Along each flank of a cleaning robot, the edge of the base plate needs a neat cover that stays on when the loose skirt below is taken off. Heights are from the plate's top, x from the robot's centreline and y from the flank's middle.

The plate is 6 mm thick and its edge is at x = 395. It has M5 threads at x = 385, y = ±135 and ±405. The skirt's outer face is at x = 416 and its top edge is 17 mm below the plate's top. Bumpers close both ends, 890 mm apart. The body shell above starts 56 mm over the plate.

It takes knocks from shoes and mops, and splashed water, but carries nothing. It is in plain sight. Make it for 400 pieces a year.

The cover has to bridge from the plate to the skirt's face, 21 mm further out and lower down. One bend does it: a flat that lies on the plate, then a 45 degree bevel that drops 17 mm from the flat's top and ends at x = 416. Its lowest corner stays 0.6 mm above the skirt's top edge, which is tight but lets the skirt slide out.

With no load to carry, 2 mm aluminium is stiff enough, light, and does not rust where the coating is chipped. It is laser-cut, bent and powder coated.

The length is 886 mm, which leaves 2 mm at each bumper. Four 5.5 mm holes match the plate's threads. Holes and ends are symmetrical about the middle, so the same piece turned round fits the other flank.

The part in CadQuery (millimetres):

```python
"""Sill. Both ends are alike, so that it serves either side.

z is the height above the floor; the plate's top is at z = 192.
"""

import math
import cadquery as cq

WALL = 4
GAP = 2  # between neighbouring covers
BASE_X = 416
BASE_TOP = 196
SILL_T, SILL_W, SILL_KNEE = 2, 48, 177  # the bevelled sill stays on the frame
FRONT_END = 166
BACK_END = 1056
SILL_SCREWS = [(385, (FRONT_END + BACK_END) / 2 + 270 * (k - 1.5)) for k in range(4)]
BASE_Z = BASE_TOP - WALL  # the base plate's top
CLEAR = {3: 3.4, 4: 4.5, 5: 5.5, 6: 6.6, 8: 9, 10: 11}  # clearance holes
BEND = 3  # inside radius

top, middle = BASE_Z + SILL_T, (FRONT_END + BACK_END) / 2
bend_x = BASE_X - (top - SILL_KNEE)  # the bevel rises at 45 degrees
inner_x = bend_x - SILL_T * math.tan(math.pi / 8)
step = SILL_T / math.sqrt(2)

sill = (
    cq.Workplane("XZ")
    .polyline([
        (BASE_X, SILL_KNEE),
        (bend_x, top),
        (BASE_X - SILL_W, top),
        (BASE_X - SILL_W, BASE_Z),
        (inner_x, BASE_Z),
        (BASE_X - step, SILL_KNEE - step),
    ])
    .close()
    .extrude(middle - FRONT_END - GAP, both=True)
)

# the bend, outside and inside
sill = sill.edges(cq.selectors.NearestToPointSelector((bend_x, 0, top))).fillet(BEND + SILL_T)
sill = sill.edges(cq.selectors.NearestToPointSelector((inner_x, 0, BASE_Z))).fillet(BEND)

# screw holes
sill = (
    sill.copyWorkplane(cq.Workplane("XY", origin=(0, 0, top)))
    .pushPoints([(x, y - middle) for x, y in SILL_SCREWS])
    .hole(CLEAR[5])
)

result = sill
```
